A sheet-steel electrical box under a cart has a lid that is taken off for service, and the box's mouth needs a firm edge to seal and screw it on. The mouth measures 595.6 × 296.2 mm inside, with walls of 1.9 mm. A ready-wired panel, 562 × 262 mm, must go in through it flat. Taking the mouth's centre as datum, the lid has M5 screws at ±255 and ±85 mm along by ±140.1 across, and at ±289.8 mm on the long axis. They reach 6 mm below the lid's foam seal. Dust and splashes must stay out. 120 boxes are built a year.

The walls' edges are too narrow for M5 screws, and a lip turned in from the 1.9 mm sheet would hold little more than two turns of thread. A flat frame of 4.76 mm plate, welded inside the mouth, holds almost six and stiffens the long sides.

The panel sets its width. At 16 mm the opening is 563.6 × 264.2 mm, so the panel passes with 0.8 mm to spare at each end and 1.1 at each side. The same 16 mm is the land for the foam, with about 5 mm of it left on either side of each screw.

I cut the frame by laser in one piece from S235, which keeps the sealing face free of joints and welds to the box without trouble. The inner corners have a 3 mm radius. The threads are tapped after welding, so that heat and spatter can't spoil them.

The model, in FreeCAD:

```python
"""Box rim."""

import FreeCAD as App
import Part
from FreeCAD import Vector

SIDES = ENDS = (-1, 1)
RIB_T = 25.4
RIB_XS = (-308, 0, 308)
SHEET_T = 1.9
HANGER_X = RIB_XS[-1] + RIB_T / 2
SLIDE = (19.1, 500, 53)
TRAY = (2 * (HANGER_X - SHEET_T - SLIDE[0]), 300, 215)
RIM, RIM_W, RIM_T = (TRAY[0] - 2 * SHEET_T, TRAY[1] - 2 * SHEET_T), 16, 4.76
LID_SCREWS = [*[(x, end * (RIM[1] - RIM_W) / 2) for end in ENDS for x in (-255, -85, 85, 255)], *[(side * (RIM[0] - RIM_W) / 2, 0) for side in SIDES]]
thickness = RIM_T
hole = 5


def centred_box(length, width, height):
    return Part.makeBox(length, width, height, Vector(-length / 2, -width / 2, -height / 2))


rim = centred_box(RIM[0], RIM[1], thickness)
opening = centred_box(RIM[0] - 2 * RIM_W, RIM[1] - 2 * RIM_W, thickness)
opening = opening.makeFillet(3, [e for e in opening.Edges if e.BoundBox.ZLength > thickness / 2])
holes = [Part.makeCylinder(hole / 2, thickness, Vector(x, y, -thickness / 2)) for x, y in LID_SCREWS]

result = rim.cut([opening, *holes])
Part.show(result)
```
